Design the shaft of a direct-driven wind generator.

All positions run forward from the rear bearing's rear face. Rear bearing: bore 25, from 0 to 15. Rotor core: four packs bored 38, from 28 to 140, fitted from the rear and driven by a 10 x 8 x 110 key. Front bearing: bore 35, from 167.5 to 184.5, fitted from the front. Seal lip for 35 mm: from 188 to 195. The hub, DIN 1448 taper 35 x 58 with a 6 x 6 x 40 key, starts at 217 and is held by a 3 mm washer and an M20 x 1.5 nut 24 mm high.

Yaw acts as 4,100 N across the shaft at 273. Thrust is 950 N rearward, taken by the rear bearing. Braking torque is 125 N m. A 23 mm guide bar with an M8 end screws into the rear end for assembly, while a centre holds the front end against the magnets' pull. The front end is out in the rain. Yearly need: 1,500.

Bending decides this part. The lever from 273 to the front bearing's middle is 97 mm, so the moment is 398 N m and a 35 mm section sees 95 MPa. The bearing's undercut raises that, so its root has a 0.8 mm radius. Stainless 420 resists the rain and hardens for the seal. I turn it, mill the keyways, harden the seal track and grind the seats.

The diameters follow the fitting directions. From the rear they rise: 25.01 for the bearing, a 32 mm shoulder for the thrust, a 37.8 mm pilot, then 38.03 to grip the warmed packs. A 44 mm collar stops the packs on one side and the front bearing on the other. The rotor key starts on the pilot and lines up each pack before it grips.

The seal track is 34.95 mm, so the front bearing passes without scoring it. The taper stops 2 mm short of the hub's outer end, so the nut always draws the hub on. The rear centre is tapped M8. The front end has a 60 degree centre hole, drilled 4 mm and 8.5 mm wide at the mouth. Without it the shaft could neither be ground between centres nor be held in front at assembly.

The part in OpenSCAD (millimetres):

```openscad
// Shaft, along z from its rear end, which lies 1 mm behind the rear bearing's rear face.
// Names ending in _Y count from a plane 18 mm behind that face.

$fn = 96;
eps = 0.01;

RIM = 3;
HOUSING_L = 185;
LENGTH = HOUSING_L + 2 * RIM;
EDGE = 0.5;
LEAD_IN = 1;
TAP_D = 8;
TAP_L = 16;
TAP_DRILL = 6.8;
TAP_DRILL_L = 20.5;
DRILL_POINT = 2;
FACE_H = 20;
MOUNT_H = 3;
FACE_Y = LENGTH + FACE_H;
CORE_L = 112;
CORE_Y = 46;
CORE_END_Y = CORE_Y + CORE_L;
PACK_BORE = 38;
PACK_GRIP = 0.03;
REAR_BORE = 25;
REAR_W = 15;
FRONT_BORE = 35;
FRONT_W = 17;
JOURNAL_GRIP = 0.01;
KEY_GRIP = 0.03;
WAVE_H = 1.5;
SEAL_W = 7;
SEAL_STOP_T = 2;
ROTOR_KEY = [10, 8, 110];  // DIN 6885 A: width, height, length
ROTOR_KEYWAY = 5;  // depth in the shaft
HUB_KEY = [6, 6, 40];
HUB_KEYWAY = 3.5;
SEAL_Y = FACE_Y + MOUNT_H - LEAD_IN;
WAVE_Y = SEAL_Y - SEAL_W - SEAL_STOP_T - WAVE_H;
REAR_BEARING_Y = 18;
FRONT_BEARING_Y = WAVE_Y - FRONT_W;
HUB_D = 35;
HUB_L = 58;
TAPER = 0.1;
HUB_DRAW = 2;
HUB_GAP = 24;
SEAL_TRACK = FRONT_BORE - 0.05;  // h11: the bearing passes without scoring it
SHOULDER_D = 32;
SHOULDER_L = 1.5;
PILOT_D = 37.8;
COLLAR_D = 44;
// DIN 509 E
UNDERCUT_R = 0.8;
UNDERCUT_T = 0.3;
UNDERCUT_FLAT = 1.4;
UNDERCUT_SLOPE = 15;
THREAD_D = 20;
THREAD_L = 32;
RELIEF_D = 17.7;
RELIEF_L = 4;
// the rear centre is tapped for the guide bar
CENTRE_D = 11;
CENTRE_ANGLE = 60;
// the front centre holds the shaft for grinding, and against the magnets' pull at assembly
FRONT_CENTRE_D = 8.5;
FRONT_CENTRE_DRILL = 4;
FRONT_CENTRE_L = 9;
FRONT_CENTRE_POINT = 1.2;
SHAFT_Y = REAR_BEARING_Y - LEAD_IN;
PILOT_Y = REAR_BEARING_Y + REAR_W + SHOULDER_L;
HUB_Y = FACE_Y + HUB_GAP;
NUT_Y = HUB_Y + HUB_L - HUB_DRAW;
SHAFT_L = NUT_Y + THREAD_L - SHAFT_Y;
ROTOR_KEY_Y = PILOT_Y + 2 + ROTOR_KEY[2] / 2;  // the key begins on the pilot, and lines each pack up before it grips
KEYWAYS = [  // key, floor, middle
    [ROTOR_KEY, PACK_BORE / 2 - ROTOR_KEYWAY, ROTOR_KEY_Y],
    [HUB_KEY, (HUB_D - TAPER * HUB_L / 2) / 2 - HUB_KEYWAY, HUB_Y + HUB_L / 2]
];
SHAFT_STEPS = [  // each diameter, and where it ends
    [REAR_BORE + JOURNAL_GRIP, REAR_BEARING_Y + REAR_W - SHAFT_Y],
    [SHOULDER_D, PILOT_Y - SHAFT_Y],
    [PILOT_D, CORE_Y - SHAFT_Y],
    [PACK_BORE + PACK_GRIP, CORE_END_Y - SHAFT_Y],
    [COLLAR_D, FRONT_BEARING_Y - SHAFT_Y],
    [FRONT_BORE + JOURNAL_GRIP, WAVE_Y - SHAFT_Y],
    [SEAL_TRACK, NUT_Y - SHAFT_Y],
    [RELIEF_D, NUT_Y + RELIEF_L - SHAFT_Y],
    [THREAD_D, SHAFT_L]
];
HUB_CONE = [
    [SEAL_TRACK, HUB_Y + (HUB_D - SEAL_TRACK) / TAPER - SHAFT_Y],
    [HUB_D - TAPER * (NUT_Y - HUB_Y), NUT_Y - SHAFT_Y]
];
UNDERCUTS = [  // the seat's diameter, its shoulder, the side that it lies on, depth; deeper under the sharp edge of the packs
    [SHAFT_STEPS[0][0], SHAFT_STEPS[0][1], -1, UNDERCUT_T],
    [SHAFT_STEPS[3][0], SHAFT_STEPS[3][1], -1, UNDERCUT_R],
    [FRONT_BORE + JOURNAL_GRIP, FRONT_BEARING_Y - SHAFT_Y, 1, UNDERCUT_T]
];

// Half section of a stepped round from z = 0, given each diameter and where it ends.
function stepped(steps) = concat(
    [[0, 0]],
    [for (i = [0 : len(steps) - 1], z = [i == 0 ? 0 : steps[i - 1][1], steps[i][1]]) [steps[i][0] / 2, z]],
    [[0, steps[len(steps) - 1][1]]]
);

// Places its children at the root of an undercut, with the seat toward +y.
module at_root(undercut) {
    translate([undercut[0] / 2 - undercut[3], undercut[1]])
        mirror([0, undercut[2] < 0 ? 1 : 0])
            children();
}

module undercut_room(depth) {
    reach = depth + eps;
    polygon([[reach, 0], [0, 0], [0, UNDERCUT_FLAT],
             [reach, UNDERCUT_FLAT + reach / tan(UNDERCUT_SLOPE)]]);
}

module root_fillet() {
    difference() {
        translate([-eps, -eps]) square(UNDERCUT_R + eps);
        translate([UNDERCUT_R, UNDERCUT_R]) circle(UNDERCUT_R);
    }
}

// Bevels the rim at diameter d and height z; side points from the rim into the material.
module rim_chamfer(d, z, side, size) {
    translate([d / 2, z])
        polygon([[-size - eps, -side * eps], [eps, -side * eps], [eps, side * (size + eps)]]);
}

module section() {
    difference() {
        polygon(stepped(SHAFT_STEPS));
        polygon([
            [HUB_D, NUT_Y - SHAFT_Y + eps],
            [HUB_CONE[1][0] / 2, NUT_Y - SHAFT_Y + eps],
            [HUB_CONE[1][0] / 2, HUB_CONE[1][1]],
            [HUB_CONE[0][0] / 2, HUB_CONE[0][1]]
        ]);
        for (u = UNDERCUTS) at_root(u) undercut_room(u[3]);
        rim_chamfer(REAR_BORE + JOURNAL_GRIP, 0, 1, LEAD_IN);
        rim_chamfer(THREAD_D, SHAFT_L, -1, LEAD_IN);
        rim_chamfer(PILOT_D, PILOT_Y - SHAFT_Y, 1, EDGE);
    }
    for (u = UNDERCUTS) at_root(u) root_fillet();
}

module centre() {
    slope = tan(CENTRE_ANGLE / 2);
    translate([0, 0, -eps])
        cylinder(h = CENTRE_D / 2 / slope + eps, r1 = CENTRE_D / 2 + eps * slope, r2 = 0);
}

// Drilled rearward from the thread's end.
module front_centre() {
    slope = tan(CENTRE_ANGLE / 2);
    drill_r = FRONT_CENTRE_DRILL / 2;
    translate([0, 0, SHAFT_L])
        mirror([0, 0, 1])
            rotate_extrude()
                polygon([
                    [0, -eps], [FRONT_CENTRE_D / 2 + eps * slope, -eps],
                    [drill_r, (FRONT_CENTRE_D / 2 - drill_r) / slope],
                    [drill_r, FRONT_CENTRE_L - FRONT_CENTRE_POINT], [0, FRONT_CENTRE_L]
                ]);
}

// The room of a tapped blind hole, from z = 0 upward.
module blind_thread() {
    rotate_extrude()
        polygon([
            [0, -eps], [TAP_D / 2, -eps], [TAP_D / 2, TAP_L], [TAP_DRILL / 2, TAP_L],
            [TAP_DRILL / 2, TAP_DRILL_L - DRILL_POINT], [0, TAP_DRILL_L]
        ]);
}

module keyway(key, floor_y, y) {
    width = key[0] - KEY_GRIP;
    translate([0, -floor_y, y - SHAFT_Y])
        rotate([90, 0, 0])
            linear_extrude(height = key[1])
                hull()
                    for (side = [-1, 1])
                        translate([0, side * (key[2] - width) / 2]) circle(d = width);
}

difference() {
    rotate_extrude() section();
    centre();
    front_centre();
    blind_thread();
    for (k = KEYWAYS) keyway(k[0], k[1], k[2]);
}
```
